- Lid for the moulded base that holds three live plug-in contacts at the back of a motor starter. It keeps them in their pockets and covers their screws.
- Datum: x from the middle contact, y back from the starter's rear sheet, z up from the contacts' middle.
- Base: top face at z 8.2, 200 wide, y 0 to 37. Three noses, 26 wide at x -80, 0 and 80, reach forward to y -14 through windows in the rear sheet. The windows are 28 wide, their upper edges at z 13.
- Two guide fingers, 8 wide at x ±40, rise from the base at y 35.
- The base has holes for 4.2 tapping screws at x ±40, y 26.
- Load: stiff leads may lift each contact with 20 N.
- 380 V; 1,200 a year.

The pockets are open at the top and nothing else holds the contacts down, so a flat lid is enough. It is 3 mm GPO-3 laminate, which insulates between phases. Routing gives it a clean edge.

The outline follows the base with a little room. It is 198 wide and runs from y 0.5, clear of the rear sheet, to 34.5, just short of the guide fingers. Three tongues, 25 wide, cover the noses. At 3 mm thick their tops are at z 11.2, so they pass under the windows' edges at 13.

Two 4.5 mm holes lie over the screw holes. The outer contacts sit 40 mm outside the screws, so a lead's 20 N bends the lid most at a hole: 20 × 40 / 44 = 18 MPa, which is low for this laminate.

A flat part also needs no tool of its own at this volume.

The part in build123d (millimetres):

```python
"""Stab cover. Its underside is on z = 0 here, which is z 8.2 from the contacts' middle; x and y are the brief's."""

from build123d import *

CLEAR = {3: 3.4, 4: 4.5, 5: 5.5, 6: 6.6, 8: 9, 10: 11, 12: 13.5}  # clearance holes, ISO 273
PHASE = 80
LAMINATE_T = 3  # thickness of the sheet
STAB_BASE_W = 200
STAB_BASE_D = 37
NOSE_W, NOSE_L = 26, 14
STAB_FIX_XS = (-PHASE / 2, PHASE / 2)
STAB_COVER_SCREW_Y = 26
CUT = Mode.SUBTRACT


def block(xs, ys, zs, mode=Mode.ADD):
    """A box between the limits."""
    with Locations((sum(xs) / 2, sum(ys) / 2, sum(zs) / 2)):
        Box(abs(xs[1] - xs[0]), abs(ys[1] - ys[0]), abs(zs[1] - zs[0]), mode=mode)


def holes(d, points, axis="z", reach=4):
    """Holes along an axis, which reach so far to each side of their points."""
    with Locations(*points):
        Cylinder(d / 2, 2 * reach, rotation={"x": (0, 90, 0), "y": (90, 0, 0), "z": (0, 0, 0)}[axis], mode=CUT)


def prism(sketch, z0, z1, mode=Mode.ADD, draft=0):
    """A sketch extruded from z0 to z1; with draft it narrows on the way."""
    extrude(Pos(0, 0, z0) * sketch, amount=z1 - z0, taper=draft, mode=mode)


def oblong(w, h, r=0, at=((0, 0),)):
    with BuildSketch() as outline:
        with Locations(*at):
            RectangleRounded(w, h, r) if r else Rectangle(w, h)
    return outline.sketch


with BuildPart() as cover:
    block((-STAB_BASE_W / 2 + 1, STAB_BASE_W / 2 - 1), (0.5, STAB_BASE_D - 2.5), (0, LAMINATE_T))
    prism(oblong(NOSE_W - 1, NOSE_L + 1, at=[(k * PHASE, 1 - NOSE_L / 2) for k in (-1, 0, 1)]), 0, LAMINATE_T)
    holes(CLEAR[4], [(x, STAB_COVER_SCREW_Y) for x in STAB_FIX_XS])

result = cover.part
```
